Behind the punches in the first half of a stamping die we need a plate that stops them from sinking into the soft steel shoe. It lies between shoe and punch holder; the holder is 250 × 274.5 mm.

**Push at each stroke:** 34.3 kN from an H-shaped punch with a 390 mm² end, 5.04 kN from each of two slot punches with 53 mm² ends, and 1.13 kN from each of two round punches with 24 mm² heads. All punches stand within 46 mm of the centre line. They must keep their height for 250,000 strokes.

**What needs room in it,** in mm from centre line and entry end, punch side up:

- 20 mm guide pins: ±100 / 40, +100 / 234, −100 / 214
- 10 mm dowels that line up holder and shoe: ±100 / 94, +100 / 179, −100 / 164
- M8 screws: ±104 / 13 and 261, ±100 / 138
- 10 mm shoulder screws: ±72 / 96 and 181
- 20 mm springs: ±70 / 35, 68, 138 and 235

Twelve a year.

The slot punches press hardest: 5,040 / 53 = 95 N/mm², against 34,300 / 390 = 88 N/mm² under the H and 1,130 / 24 = 47 N/mm² under the round heads. Soft steel yields only above some 200 N/mm², so on a perfectly even seat it would carry this. But no punch bears quite evenly, and under its sharp edges the pressure is far above the mean. There, 250,000 blows can slowly bed it into soft steel. So this is a plate of D2, milled and drilled, then hardened, and ground on both faces so that all punches start from one level.

It has the holder's outline, 250 × 274.5 mm, and is 16 mm thick. No hole comes nearer than 59 mm to the centre line, so every punch stands on solid metal.

The plate locates nothing, which keeps it simple. Its holes move a little in hardening, and a tight one would push a dowel aside. The 10 mm dowels therefore pass through 11 mm holes and line up holder and shoe directly. Guide pins and springs get 22 mm, shoulder screws 11 mm and M8 screws 9 mm. All holes go straight through, and none needs grinding.

The part in build123d (millimetres):

```python
"""Entry punch backing, punch side up; its entry end lies at y = 5.

The lists give places on the die's lower half, and turned() mirrors them onto this plate.
"""

from build123d import *

PITCH = 35.5
FIRST_Y = 37.5


def row(n):
    """y of row n; the rows lie one pitch apart along the die."""
    return FIRST_Y + n * PITCH


def pairs(x, ys):
    return [(side * x, y) for y in ys for side in (-1, 1)]


def turned(points):
    return [(-x, y) for x, y in points]


def on(module, points):
    return [(x, y) for x, y in points if module[0] < y < module[1]]


PLATE_W = 250
EDGE = 1
SEAM_Y, SEAM_GAP = 280, 1  # the gap parts this plate from the second half's; their ends are left as hardened
ENTRY_SIDE = (5, SEAM_Y - SEAM_GAP / 2)
PUNCH_BACK_T = 16
SCREW = {4: (0.7, 4.5, 8, 5), 5: (0.8, 5.5, 9.5, 5.5), 6: (1, 6.6, 11, 7), 8: (1.25, 9, 14, 9), 12: (1.75, 13.5, 20, 13)}
SIDE_X, CORNER_X = 100, 104
SUB_GUIDES = pairs(SIDE_X, (45, 320, 485, 642)) + [(-SIDE_X, 239), (SIDE_X, 219)]
PIN_ROOM = 22
CORNER_SCREWS = pairs(CORNER_X, (18, 266, 294, 668))
HOLDER_SCREWS = CORNER_SCREWS + pairs(SIDE_X, (143, 402, 537))
DOWELS = pairs(SIDE_X, (99, 374, 590)) + [(-SIDE_X, 184), (SIDE_X, 169)]
DOWEL_ROOM = 11  # in the punch backings, whose holes move in hardening
CUT_OFF_AT = (0, row(16.5))
PUNCH_TAPS = pairs(22, [0])
PUNCH_SCREWS = [(x, CUT_OFF_AT[1]) for x, _ in PUNCH_TAPS]
BOLTS = pairs(72, (101, 186, 357, 609)) + [(-72, 441), (72, 503)]
BOLT_ROOM = 11
DIE_SPRINGS = (pairs(70, (40, row(1), 143, 240, 310, 400, 472, 556, 650))
               + pairs(28, [row(n + 0.5) for n in range(7, 12)]))  # the inner ones lie in the die's second half
BASE = (Align.CENTER, Align.CENTER, Align.MIN)


def holes(points, d, z0, z1):
    if points:
        with Locations(*[(x, y, min(z0, z1)) for x, y in points]):
            Cylinder(d / 2, abs(z1 - z0), align=BASE, mode=Mode.SUBTRACT)


def counterbored(points, m, z_head, z_far):
    _, clear, sink_d, sink = SCREW[m]
    holes(points, clear, z_head, z_far)
    holes(points, sink_d, z_head, z_head + (sink if z_far > z_head else -sink))


def prism(outlines, z0, z1, mode=Mode.SUBTRACT, plane=Plane.XY):
    """Extrudes outlines, each a list of corners (x, y) or (x, y, radius), from z0 to z1 over a plane."""
    for outline in outlines:
        with BuildSketch(plane.offset(z0)) as sketch:
            Polygon(*[corner[:2] for corner in outline], align=None)
            for x, y, *r in outline:
                if any(r):
                    fillet(sketch.vertices().sort_by_distance((x, y))[0], *r)
        extrude(sketch.sketch, z1 - z0, dir=plane.z_dir, mode=mode)


def diamond(at, size):
    return [(at[0] + dx * size, at[1] + dy * size) for dx, dy in ((1, 0), (0, 1), (-1, 0), (0, -1))]


def slab(width, ends, t, x=0):
    """A plate with all its edges chamfered."""
    with Locations((x, sum(ends) / 2)):
        block = Box(width, ends[1] - ends[0], t, align=BASE, mode=Mode.PRIVATE)
    add(block.chamfer(EDGE, None, block.edges().filter_by(Axis.Z, reverse=True)))
    prism([diamond((x + side, y), EDGE) for side, y in pairs(width / 2, ends)], 0, t)


module = ENTRY_SIDE

t = PUNCH_BACK_T
with BuildPart() as part:
    slab(PLATE_W, module, t)
    for points, d in ((SUB_GUIDES, PIN_ROOM), (DOWELS, DOWEL_ROOM), (HOLDER_SCREWS, SCREW[8][1]),
                      (BOLTS, BOLT_ROOM), (DIE_SPRINGS, PIN_ROOM)):
        holes(turned(on(module, points)), d, 0, t)
    counterbored(on(module, PUNCH_SCREWS), 6, 0, t)

result = part.part
```
